- Closes the spring stack of a small slipping clutch on a robot's motor shaft, and carries the magnet ring that reports the motor's angle.
- Datum z = 0: where the top disc spring bears. The spring's bore is 14.3 mm.
- Shaft: 14 mm across, with a shoulder at z = -0.5. Above it an M12 × 0.5 thread runs from z = 0.6 to 2.5, where the shaft ends.
- Magnet ring: bore 16 mm, outside 29 mm, 1.7 mm thick. Its top must lie at z = 2.5, with a sensor board 1.3 mm above.
- Spring force: 68 to 204 N.
- 3,000 rpm, both ways.
- It must come off for service together with the magnet ring, and the space beside it is full.
- 3,600 a year.

Height is what this nut lacks: springs, magnet and sensor gap share a few millimetres. It is 3 mm high in all.

A short spigot, 14 mm across and 0.5 mm long, passes through the spring's bore and lands on the shaft's shoulder. The nut therefore always stops at the same height, which fixes both the spring's compression and the magnet's air gap. An 18 mm flange, 0.8 mm thick, presses the spring and carries the ring. Above it a 15.97 mm neck centres the ring, which is bonded on and leaves with the nut.

The fine thread gives nearly four turns in the 1.9 mm available, ample for 204 N. No spanner fits round the magnet, so a slot 2.5 mm wide and 0.8 mm deep across the top takes a pin driver. Thread locker keeps it from working loose when the motor reverses.

Free-cutting steel suits a small piece that is turned, tapped and parted off in one run. It is slotted on the mill and blackened.

The part in FreeCAD (millimetres):

```python
"""Clutch nut. Holds the clutch's springs down, and carries the motor's magnet ring, which unscrews with it."""

import FreeCAD as App
import Part
from FreeCAD import Vector

GLUE_GAP = 0.03  # play of a small seat that is locked with adhesive
SHAFT_END = 14
NUT_D = 18
NUT_FLANGE = 0.8
NUT_SPIGOT = 0.5
NUT_THREAD = 12
NUT_SLOT_W = 2.5
NUT_SLOT_H = 0.8
MAGNET_BORE = 16
MAGNET_T = 1.7
NUT_H = NUT_FLANGE + MAGNET_T

seat = (MAGNET_BORE - GLUE_GAP) / 2
chamfer = 0.3

spigot = Part.makeCylinder(SHAFT_END / 2, NUT_SPIGOT, Vector(0, 0, -NUT_SPIGOT))
flange = Part.makeCylinder(NUT_D / 2, NUT_FLANGE)
magnet_seat = Part.makeCylinder(seat, MAGNET_T - chamfer, Vector(0, 0, NUT_FLANGE))
lead_in = Part.makeCone(seat, seat - chamfer, chamfer, Vector(0, 0, NUT_H - chamfer))
nut = spigot.multiFuse([flange, magnet_seat, lead_in]).removeSplitter()

thread = Part.makeCylinder(NUT_THREAD / 2, NUT_H + NUT_SPIGOT + 2, Vector(0, 0, -NUT_SPIGOT - 1))
nut = nut.cut(thread)

slot = Part.makeBox(NUT_D, NUT_SLOT_W, NUT_SLOT_H, Vector(-NUT_D / 2, -NUT_SLOT_W / 2, NUT_H - NUT_SLOT_H))
nut = nut.cut(slot)

result = nut
Part.show(result)
```
